Two small wheels on the middle shaft help a toy vehicle over the edge of a step. Please design the wheel; it should be see-through, like the gearbox next to it.

The shaft is 3 mm hexagon steel bar and ends 50.0 mm from the vehicle's centre plane. A sprocket hub on it ends at 40.1 mm. The tyre is an elastomer ring 3.5 mm wide, centred at 48 mm from the same plane. It has a 28.7 mm free bore, needs about 3 % stretch, and is 36 mm across when fitted. It must not roll off when the edge of a step pushes it sideways.

The wheel is pushed on by hand and has to stay there. The worst torque is a stall, 0.52 N m. We build 40,000 of these a year, for indoor use.

The tyre must resist a sideways push, so it sits in a full groove and not between separate tabs. The groove's floor is 29.6 mm across, which gives the 3 % stretch, and its lips stand 0.9 mm higher. Two split cores in the mould form it. The moulding is ABS of a transparent grade, from a polished tool.

The hub reaches inward to 40.3 mm, 0.2 mm from the sprocket's, and outward to 50.8 mm, so the shaft's end lies just inside. That makes a through socket 10.5 mm long, with 8 mm of it straight at 3.04 mm across flats to carry the stall. Three short ribs at 2.91 mm grip the bar in place of a clip. Both mouths have a lead-in.

Four spokes, 3.2 mm wide and 2 mm thick, join hub and rim, each with a hollow eye. The rim is 1.6 mm thick under the groove.

The part in FreeCAD (millimetres):

```python
"""Middle wheel. Clear four-spoke wheel; the tyre's middle is z = 0, and +z is outward."""

import math
import FreeCAD as App
import Part
from FreeCAD import Vector

DRAFT = 1.0  # usual draft, degrees
LEAST_DRAFT = 0.6  # at the socket's open ends
SLOPE, LEAST_SLOPE = math.tan(math.radians(DRAFT)), math.tan(math.radians(LEAST_DRAFT))
LEAD_IN = 0.3
HEX_SOCKET = 3.04
HEX_LAND = 8  # the straight length of a through socket
HEX_GRIP, GRIP_RIBS, GRIP_R, GRIP_L = 2.91, 3, 0.4, 3  # between the ribs in a socket, within 0.03; their number, radius and length: a push of 35 to 80 N
HUB_D = 6.2
TYRE_W = 3.5
MIDDLE_Y = 48
SOCKET_END = 40.3
GROOVE_R, LIP_R, MIDDLE_IN_R, MIDDLE_W, GROOVE_FLARE = 14.8, 15.7, 13.2, 5.6, 0.2
MIDDLE_SPOKES, SPOKE_W, SPOKE_T, EYE_AT, EYE_D, EYE_BORE, EYE_H = 4, 3.2, 2, 9, 5.4, 2.8, 5

UP, INWARD = Vector(0, 0, 1), Vector(0, 0, -1)


def polar(radius, angle, z):
    """The point at a radius and an angle in degrees about the z axis."""
    a = math.radians(angle)
    return Vector(radius * math.cos(a), radius * math.sin(a), z)


def post(d, height, base):
    """A drafted round boss inward from its base point, d across at its free end."""
    return Part.makeCone(d / 2 + SLOPE * height, d / 2, height, base, INWARD)


def hex_socket(depth):
    """The core of a shaft's through socket from z = 0 up; each open end has draft and a lead-in.
    The flats carry the torque. Short ribs on every other flat hold it on: the hub's wall springs out over them, so it grips again when it is refitted."""
    entry = (depth - HEX_LAND) / 2
    mouth = HEX_SOCKET / math.sqrt(3) + LEAD_IN
    sections = []
    for z, draft in [(0, LEAST_SLOPE * entry), (entry, 0), (entry + HEX_LAND, 0), (depth, LEAST_SLOPE * entry)]:
        corner_r = (HEX_SOCKET / 2 + draft) / math.cos(math.radians(30))
        corners = [polar(corner_r, 60 * i, z) for i in range(6)]
        sections.append(Part.makePolygon(corners + corners[:1]))
    core = Part.makeLoft(sections, True, True)
    for i in range(GRIP_RIBS):
        at = polar(HEX_GRIP / 2 + GRIP_R, 30 + i * 360 / GRIP_RIBS, (depth - GRIP_L) / 2)
        core = core.cut(Part.makeCylinder(GRIP_R, GRIP_L, at))
    lead = 2 * LEAD_IN + 0.1
    core = core.fuse(Part.makeCone(mouth, mouth - lead, lead))
    return core.fuse(Part.makeCone(mouth - lead, mouth, lead, Vector(0, 0, depth - lead)))


face, groove, hub_end = MIDDLE_W / 2, TYRE_W / 2, SOCKET_END - MIDDLE_Y

points = [(MIDDLE_IN_R, face), (LIP_R, face), (LIP_R, groove + GROOVE_FLARE), (GROOVE_R, groove), (GROOVE_R, -groove), (LIP_R, -groove - GROOVE_FLARE), (LIP_R, -face),
          (MIDDLE_IN_R + SLOPE * MIDDLE_W, -face)]
profile = Part.makePolygon([Vector(r, 0, z) for r, z in points + points[:1]])
rim = Part.Face(profile).revolve(Vector(0, 0, 0), UP, 360)

spoke = Part.makeBox(MIDDLE_IN_R + 1, SPOKE_W, SPOKE_T, Vector(0, -SPOKE_W / 2, face - SPOKE_T))
solids = [post(HUB_D, face - hub_end, Vector(0, 0, face))]
bores = []
for i in range(MIDDLE_SPOKES):
    angle = 45 + i * 360 / MIDDLE_SPOKES
    eye = polar(EYE_AT, angle, face)
    solids.append(spoke.rotated(Vector(0, 0, 0), UP, angle))
    solids.append(post(EYE_D, EYE_H, eye))
    bores.append(Part.makeCone(EYE_BORE / 2, EYE_BORE / 2 + SLOPE * EYE_H, EYE_H, eye, INWARD))

wheel = rim.multiFuse(solids).removeSplitter()
for bore in bores:
    wheel = wheel.cut(bore)
wheel = wheel.cut(hex_socket(face - hub_end).translated(Vector(0, 0, hub_end)))

result = wheel.removeSplitter()
Part.show(result)
```
